Round the back of a robot's base, a white panel closes the housing between the skirt's edge at z 145 and the deck's top at z 236, heights above the floor, with y measured rearward from the drive axle. Its face continues the deck's surface, which at the top is 507 × 453 mm in plan with ends bowed to a radius of 550 and corners of 82, and grows by 1° downward; its front edges run from y 11 at z 145 to y −53 at z 227, then upright. The deck is screwed down on it at z 222, at x ±212, y 76, x ±203, y 182 and x ±80, y 233, a lamp window 210 × 8 mm sits in the middle of its lower edge, staff may push on it with 100 N, and 3,000 are made a year.

White next to a darker housing is cheapest as a part of its own, moulded in its colour and left unpainted. I use PC-ABS V0, since electronics lie behind it.

The wall is 3 mm thick and thins to 2.5 mm at the top edge. The face's 1° slope serves as draft, so the part leaves its mould along z without slides.

A ledge with its top at z 222 reaches about 20 mm inward and carries the deck. It also stiffens the top of the long bowed wall against a push. It starts at y 64, just ahead of the first screws. Six bosses hang under it for 3.5 mm thread-forming screws, driven from above, so no screw shows from behind.

The lower edge, 77 mm under the ledge, needs a stop close behind it to bear the 100 N push. On the flat sides, with some 150 mm of the 3 mm wall sharing the load and a modulus of 2,300 MPa, it would by itself give by 100 × 77³ / (3 × 2,300 × 338), about 20 mm. The folded rim of the chassis's upper plate, 3.6 mm behind the wall and 55.5 mm under the ledge, would catch it sooner, but too late. At that height the wall alone would give by 100 × 55.5² × (3 × 77 − 55.5) / (6 × 2,300 × 338), 11.6 mm, so it would touch the rim at 31 N, with the edge 6 mm in, and the other 69 N would add about 1 mm. At 7 mm the edge would have slipped off the skirt's 3.6 mm wall. So I ask the skirt's designer for an upright lip all along the inside of this edge, 3 mm high, 2 mm thick and 0.6 mm clear of the wall, for the edge to lean on. As it stands wholly inside the skirt's wall, it must be rooted on that wall's inner face. Behind the lamp window it must be only 1.5 mm high, below the top of the lamp's board, so as not to shade the lamp. Until the skirt has this lip, the edge is not fit for the 100 N push, so the lip must come before the part is made.

With the lip there, the edge meets it at 100 × 0.6 / 20, 3 N, and so stays on the skirt's wall. The other 97 N go into the lip. Even at its top, and on only 50 mm of its length, they bend it with 97 × 3 × 6 / (50 × 2²), about 9 MPa, where PC-ABS yields at some 50. From there the skirt's edge gives together with this one, so its designer must reckon with those 97 N.

The notch for the lamp window is open at the lower edge, with upper corners of radius 6. It is 210.8 mm wide at its mouth.

The model, in FreeCAD:

```python
"""Rear band."""

import math
import FreeCAD as App
import Part
from FreeCAD import Vector

DRAFT = math.tan(math.radians(1))
FINE_DRAFT = math.tan(math.radians(0.6))
BASE_WALL = 3
WALL = 2.5
BOSS_D, PILOT_D = 7.5, 2.8  # for 3.5 mm thread-forming screws
BASE_L, BASE_W = 526, 472
BOW_R, BASE_CORNER_R = 560, 92
HEM_Z = 28
SLOT_Z = 134
BAND_Z = 145
DECK_Z = 236
BEVEL_IN = 6
BAND_EDGE = [(11, BAND_Z, 20), (-53, 227, 8)]
BAND_SCREWS = [(side * x, y) for side in (1, -1) for x, y in ((212, 76), (203, 182), (80, 233))]
BAND_LEDGE_Z = 222
LIGHT_W, LIGHT_H, LIGHT_R = 210, 8, 6
FAR = 300


def outline(corners):
    """A face through corners (x, y, z) or (x, y, z, radius)."""
    points = [Vector(*corner[:3]) for corner in corners]
    turns = []
    for i, corner in enumerate(corners):
        point = points[i]
        if len(corner) == 3:
            turns.append([point])
            continue
        radius = corner[3]
        back = (points[i - 1] - point).normalize()
        ahead = (points[(i + 1) % len(points)] - point).normalize()
        half = back.getAngle(ahead) / 2
        reach = radius / math.tan(half)
        middle = point + (back + ahead).normalize() * (radius / math.sin(half) - radius)
        turns.append([point + back * reach, middle, point + ahead * reach])
    edges = []
    for i, turn in enumerate(turns):
        edges.append(Part.LineSegment(turns[i - 1][-1], turn[0]).toShape())
        if len(turn) == 3:
            edges.append(Part.Arc(*turn).toShape())
    return Part.Face(Part.Wire(edges))


def both_sides(half):
    return [*half, *((-corner[0], *corner[1:]) for corner in reversed(half))]


def cones(points, d, start, end, slope=FINE_DRAFT):
    """Bosses or cored holes, d across at start and wider toward end."""
    length = end - start
    return [Part.makeCone(d / 2, d / 2 + slope * length, length, Vector(x, y, start)) for x, y in points]


def screw_bosses(body, points, tip, root, floor, d=BOSS_D, pilot=PILOT_D):
    body = body.multiFuse(cones(points, d, tip, root)).removeSplitter()
    return body.cut(cones(points, pilot + 0.1, tip, floor, -FINE_DRAFT))


def base_plan(inward, z=HEM_Z):
    inward += (z - HEM_Z) * DRAFT
    x, nose, bow = BASE_W / 2 - inward, BASE_L / 2 - inward, BOW_R - inward
    r = BASE_CORNER_R - inward
    # centre of the corner arc, tangent to the side and to the bow
    cx = x - r
    cy = nose - bow + math.sqrt((bow - r)**2 - cx**2)
    angle = math.atan2(cy - nose + bow, cx)
    bx, by = cx + r * math.cos(angle), cy + r * math.sin(angle)
    mx, my = cx + r * math.cos(angle / 2), cy + r * math.sin(angle / 2)

    def arc(*points):
        return Part.Arc(*[Vector(u, v, z) for u, v in points]).toShape()

    return Part.Wire([
        arc((-bx, -by), (0, -nose), (bx, -by)),
        arc((bx, -by), (mx, -my), (x, -cy)),
        Part.LineSegment(Vector(x, -cy, z), Vector(x, cy, z)).toShape(),
        arc((x, cy), (mx, my), (bx, by)),
        arc((bx, by), (0, nose), (-bx, by)),
        arc((-bx, by), (-mx, my), (-x, cy)),
        Part.LineSegment(Vector(-x, cy, z), Vector(-x, -cy, z)).toShape(),
        arc((-x, -cy), (-mx, -my), (-bx, -by)),
    ])


def drum(inward, low, high):
    return Part.makeLoft([base_plan(inward, z) for z in (low, high)], True, True)


def band_side():
    """The side view of the rear band. Above its nose the joint with the deck stands upright"""
    (y, z, _), top = BAND_EDGE[1], DECK_Z + 10
    return [
        (-FAR, FAR, BAND_Z),
        (-FAR, FAR, top),
        (-FAR, y + DRAFT * (top - z), top),
        (-FAR, *BAND_EDGE[1]),
        (-FAR, *BAND_EDGE[0]),
    ]


def light_notch():
    return both_sides([(LIGHT_W / 2 + 0.4, 0, BAND_Z), (LIGHT_W / 2 + 0.2, 0, BAND_Z + LIGHT_H + 0.1, LIGHT_R)])


def make_rear_band():
    ledge = drum(BEVEL_IN + 1, BAND_LEDGE_Z - 2, BAND_LEDGE_Z)  # ledge for the deck
    ledge = ledge.cut(drum(BEVEL_IN + 23, BAND_Z, DECK_Z))
    ledge = ledge.common(Part.makeBox(2 * FAR, FAR, DECK_Z - BAND_Z, Vector(-FAR, BAND_SCREWS[0][1] - 12, BAND_Z)))

    wall = drum(BEVEL_IN, SLOT_Z, DECK_Z)
    wall = wall.cut(drum(BEVEL_IN + BASE_WALL, SLOT_Z, BAND_LEDGE_Z - 1))
    wall = wall.cut(Part.makeLoft([
        base_plan(BEVEL_IN + BASE_WALL, BAND_LEDGE_Z - 1),
        base_plan(BEVEL_IN + WALL, DECK_Z),
    ], True, True))

    band = ledge.fuse(wall).removeSplitter()
    band = band.common(outline(band_side()).extrude(Vector(2 * FAR, 0, 0)))
    band = band.cut(outline(light_notch()).extrude(Vector(0, FAR, 0)))
    band = screw_bosses(band, BAND_SCREWS, BAND_LEDGE_Z - 10, BAND_LEDGE_Z - 1, BAND_LEDGE_Z)
    return band.removeSplitter()


result = make_rear_band()
Part.show(result)
```
